- Carries a crank, a cam and a small side drive from one gearbox, at 30 rpm.
- Datum: x along the shaft, 0 on the machine's middle plane.
- Gearbox: hollow shaft, bore 25, from x -52 to 40, with a keyway for an 8 x 7 key. It also supports this shaft.
- Side drive: bore 12, from x -85 to -56, for a 4 x 4 key; about 1 N m. It rides on the shaft; two rubber mounts on its case keep it in place and from turning.
- Cam: bore 25, x 50 to 60. Crank: bore 25, x 60 to 88, with a 2 mm recess in its outer face. Both are keyed 8 x 7 and must keep their timing to each other.
- Torque: 50 N m, 75 peak.
- The connecting rod pushes with up to 1,500 N at x 96, and the cam's roller with 2,150 N at x 55. The rod swings past the shaft's end, from x 91 outward.
- Nothing may wander along the shaft.
- Outdoor dust and damp. 150 a year.

The rod's overhung push sets the size. At the cam's face it bends the shaft with 1,500 N x 45.5 mm = 68 N m. Counting only the 21 mm circle left under the keyway, that is 75 MPa, with 41 MPa of shear from 75 N m: about 104 MPa combined. The roller's push adds little there. C45 carries this easily.

It is turned from both ends. A 32 mm collar from x 40 to 50 stands between gearbox and cam and locates both. Circlip grooves, 23.9 mm across, hold the gearbox side at x -53 and the crank at x 86, inside its recess. The side drive needs none: it stands against the step at x -56, and its mounts keep it there.

One 32 mm keyway runs under both cam and crank, so a single key fixes their timing. Another serves the gearbox, and a 20 mm one the 12 mm end. All three lie in line, to be milled in one clamping. The shaft is 174 mm long and zinc plated.

CAD program (OpenSCAD, mm):

```openscad
// Crankshaft. It is drawn along z: z here is the brief's x, from the same 0.

$fn = 96;

CRANK_KEY = [8, 7, 32, 4];  // width, height, length, depth
BEVEL_KEY = [4, 4, 20, 2.5];
WORM_X = -6;
WORM_SHAFT = [40, 92];
WORM_ENDS = [for (s = [1, -1]) WORM_X + s * WORM_SHAFT[1] / 2];  // right, left
QUILL_BORE = 12;
QUILL_X = [-85, -56];
CAM_X = 50;
CAM_T = 10;
CRANK_BORE = 25;
CRANK_X = CAM_X + CAM_T;
CRANK_HUB = 16;
CRANK_T = 12;
CRANK_FACE = CRANK_X + CRANK_HUB + CRANK_T;
CRANK_RECESS = [37, 2];  // for the circlip
CRANK_CLIPS = [WORM_ENDS[1] - 1.35, CRANK_FACE - CRANK_RECESS[1] + 0.15];
CRANK_KEYS = [WORM_X, CAM_X + 0.5 + CRANK_KEY[2] / 2];
BEVEL_KEY_X = -70;

start = QUILL_X[0] + 1;
end = CRANK_FACE + 2;
edge = 0.5;
quill_r = (QUILL_BORE - 0.03) / 2;
crank_r = (CRANK_BORE - 0.03) / 2;
collar_r = 32 / 2;
groove_d = 23.9;

module half_section() {
    difference() {
        polygon([
            [0, start],
            [quill_r - edge, start],
            [quill_r, start + edge],
            [quill_r, QUILL_X[1]],
            [crank_r - edge, QUILL_X[1]],
            [crank_r, QUILL_X[1] + edge],
            [crank_r, WORM_ENDS[0]],
            [collar_r - edge, WORM_ENDS[0]],
            [collar_r, WORM_ENDS[0] + edge],
            [collar_r, CAM_X - edge],
            [collar_r - edge, CAM_X],
            [crank_r, CAM_X],
            [crank_r, end - edge],
            [crank_r - edge, end],
            [0, end]
        ]);
        for (z = CRANK_CLIPS)
            translate([groove_d / 2, z - 0.05])
                square([groove_d / 2, 1.3]);
    }
}

// A round-ended keyway in the +x side of a shaft, centred at z.
module keyway(z, key, diameter) {
    width = key[0];
    height = key[1];
    length = key[2];
    depth = key[3];
    translate([diameter / 2 - depth, 0, z])
        hull()
            for (s = [1, -1])
                translate([0, 0, s * (length - width) / 2])
                    rotate([0, 90, 0])
                        cylinder(d = width, h = height);
}

difference() {
    rotate_extrude() half_section();
    for (z = CRANK_KEYS)
        keyway(z, CRANK_KEY, CRANK_BORE);
    keyway(BEVEL_KEY_X, BEVEL_KEY, QUILL_BORE);
}
```
